Both halves of an aircraft's canard hang on one beam that passes straight through the nose, and each half pulls with about 1 kN, 840 mm from the centreline, when the aircraft makes 2.5 g. A flat frame stands ahead of the beam and can hold it as far as 300 mm to each side of the centreline; ribs sit on it at 630 and 980, and at 1100 the aerofoil leaves 33 mm of height inside its skins. One is needed for each aircraft, 25 a year.

A single beam from side to side means that the two halves' bending balances inside it, and the frame only has to take the net lift. The beam is 2200 mm long, so both inner ribs on each side have a seat.

Height is what the aerofoil limits. With 33 mm at the outer end, a 30 mm section still leaves room for the ribs' edges. I take a 40 x 30 x 4 box in 6061-T6, laid flat. It also resists the twist that the lift causes.

Beyond the last fixing, at 300 mm, the moment is 1 kN × 0.54 m = 540 N m. The section modulus is 4107 mm³, so the stress is 131 MPa against a yield of 240. If the six rivets share the lift equally, the middle sees 1 kN × 0.66 m, or 161 MPa. With the usual factor of 1.5 on the load that is 241 MPa, under the tensile strength of 260. A 2 mm wall would save 1.4 of the beam's 2.9 kg, but it has only 2485 mm³ and would reach 266 MPa in the middle, 11% over its yield. Through the 4 mm wall the rivets grip 5.2 mm, so they are 10 mm long. A load test still has to set the limit.

It is sawn from stock and drilled. Six rivets, 120 mm apart, go through its front wall into the frame.

The part in build123d (millimetres):

```python
"""Canard spar. z runs along it from its starboard end, so the aircraft's centreline is at z = 1100; x points aft and y up."""

from build123d import *

RIVET_HOLE = 4.1
FRAME_T = 1.2
WING_FRAME_T = 2
FRAME_Y = dict(nose=380, canard=773, steering=1085, bay=1440, cargo=2815, mid=3570, wing=4300, spar=4990 - WING_FRAME_T, ramp=5390, tail=6564, end=6931)
CANARD_SPAN = 2600
CANARD = dict(root=(330, 440), tip=(CANARD_SPAN / 2, 310), edge=1040, z=903, thick=0.12, camber=0)
REAR_SPAR_Y = 5020
REAR_SPAR_Z = 1298
CUTOUT_X = (778, 2062)
HINGE_RIB_T = 5
RIB_X = dict(root=637, inner=CUTOUT_X[0] - HINGE_RIB_T, fillet=810, nacelle=1420, outer=CUTOUT_X[1], servo=2240, mid=2820, tip=3385)
CANARD_SPAR_W, CANARD_SPAR_H, CANARD_SPAR_WALL = 40, 30, 4
CANARD_SPAR_Y = FRAME_Y["canard"] + FRAME_T + CANARD_SPAR_W / 2
CANARD_SPAR_HALF = 1100


def steps(first, last, count):
    return [first + (last - first) * k / count for k in range(count + 1)]


def place(origin, z=(0, 0, 1), x=None):
    return Location(Plane(origin, x_dir=x, z_dir=z))


def bore(diameter, start, way, length):
    return Solid.make_cylinder(diameter / 2, length, Plane(start, z_dir=way))


def box_section(width, height, wall, length):
    with BuildPart() as tube:
        with BuildSketch():
            Rectangle(width, height)
            Rectangle(width - 2 * wall, height - 2 * wall, mode=Mode.SUBTRACT)
        extrude(amount=length)
    return tube.part


def hole(d, depth):
    """Cuts a plain hole down from each current location."""
    add(bore(d, (0, 0, 1), (0, 0, -1), depth + 1), mode=Mode.SUBTRACT)


CANARD_SPAR_RIVETS = [place((x, FRAME_Y["canard"], CANARD["z"]), (0, -1, 0)) for x in steps(-300, 300, 5)]
REAR_SPAR_HALF = RIB_X["servo"] + 15
REAR_SPAR_AT, CANARD_SPAR_AT = (place(at, (1, 0, 0), (0, 1, 0)) for at in ((-REAR_SPAR_HALF, REAR_SPAR_Y, REAR_SPAR_Z), (-CANARD_SPAR_HALF, CANARD_SPAR_Y, CANARD["z"])))

with BuildPart() as spar:
    add(box_section(CANARD_SPAR_W, CANARD_SPAR_H, CANARD_SPAR_WALL, 2 * CANARD_SPAR_HALF))
    with Locations(*[CANARD_SPAR_AT.inverse() * at for at in CANARD_SPAR_RIVETS]):
        hole(RIVET_HOLE, 3 * CANARD_SPAR_WALL)

result = spar.part
```
